- Gives fixing screws a hold inside the open end of a bumper tube, under the floor of an underwater vehicle.
- Tube: stainless 316, 20 mm outside, 2 mm wall. Datum: its open end. It is straight for 69 mm, then bends.
- Floor: 20 mm of PP, lying on the tube. Two M6 countersunk screws, 35 mm long, come down through the floor and the tube's upper wall, 13 and 41 mm from the datum, square to the tube's axis.
- Load: a snag pulls the tube down with up to 165 N, 194 mm ahead of its end. As the tube levers on that end, the screw at 41 mm takes about 710 N.
- Sea water to 300 m. Fitted by hand from the open end.
- 40 a year.

The tube's wall alone would give an M6 screw only two turns of thread to bear the 710 N pull. A solid plug gives it 35 − 20 − 2 = 13 mm.

I turn it from 316 bar, the tube's own steel, so the two don't corrode each other. At 15.7 mm it has 0.3 mm of play in the 16 mm bore and slides in by hand; a 1 mm chamfer leads it in. When the screws tighten, they draw it up against the tube's upper wall.

It is 55 mm long. That leaves 14 mm of metal beyond the far screw's centre, and the plug still ends 14 mm short of the bend. The two M6 threads are tapped right across in a jig, 28 mm apart, to match the holes in tube and floor.

The part in build123d (millimetres):

```python
"""Guard plug. Fills an end of the guard's tube and takes its screws; z = 0 is flush with the tube."""

from build123d import *

UP = (0, 0, 1)
RIGHT = (1, 0, 0)
AFT = (0, 1, 0)
UNDER = (Align.CENTER, Align.CENTER, Align.MAX)
EDGE = 0.4  # lead-in on turned edges and reamed seats
GUARD_D = 20
GUARD_WALL = 2
GUARD_END = -378
GUARD_SCREWS, GUARD_PLUG, GUARD_PLUG_PLAY = (-391, -419), 55, 0.3


def at(x, y, z, way=UP, across=None):
    """A place whose z axis points along way."""
    return Plane((x, y, z), x_dir=across or (AFT if abs(way[0]) > 0.9 else RIGHT), z_dir=way).location


def outline(*corners):
    """A sketch through corners (x, y) or (x, y, radius)."""
    with BuildSketch() as sketch:
        Polygon(*[c[:2] for c in corners], align=None)
        for x, y, radius in (c for c in corners if len(c) > 2 and c[2]):
            fillet(sketch.vertices().sort_by_distance((x, y, 0))[0], radius)
    return sketch.sketch


def section(*points):
    """Half section (r, z) of a turned piece. Outer corners get a lead-in; a third number gives another chamfer, or if negative a radius."""
    turn = sum(a[0] * b[1] - a[1] * b[0] for a, b in zip(points, points[1:] + points[:1]))
    corners = []
    for before, here, after in zip(points[-1:] + points[:-1], points, points[1:] + points[:1]):
        p = Vector(here[:2])
        a, b = Vector(before[:2]) - p, Vector(after[:2]) - p
        square = here[0] > 0 and b.cross(a).Z * turn > 0 and abs(a.dot(b)) < 1e-6 and min(a.length, b.length) >= 1.2
        size = here[2] if len(here) > 2 else EDGE * square
        corners += [tuple(p + v.normalized() * size)[:2] for v in (a, b)] if size > 0 else [(*here[:2], -size)]
    return Plane.XZ * outline(*corners)


def bore(places, diameter, depth, lead_in=0):
    with Locations(*places):
        Cylinder(diameter / 2, depth, align=UNDER, mode=Mode.SUBTRACT)
        if lead_in:
            Cone(diameter / 2, diameter / 2 + lead_in, lead_in, align=UNDER, mode=Mode.SUBTRACT)


with BuildPart() as plug:
    r = (GUARD_D - GUARD_PLUG_PLAY) / 2 - GUARD_WALL
    revolve(section((0, -GUARD_PLUG), (r, -GUARD_PLUG, 1), (r, 0), (0, 0)))
    bore([at(r, 0, y - GUARD_END, RIGHT) for y in GUARD_SCREWS], 6, 2 * r)

result = plug.part
```
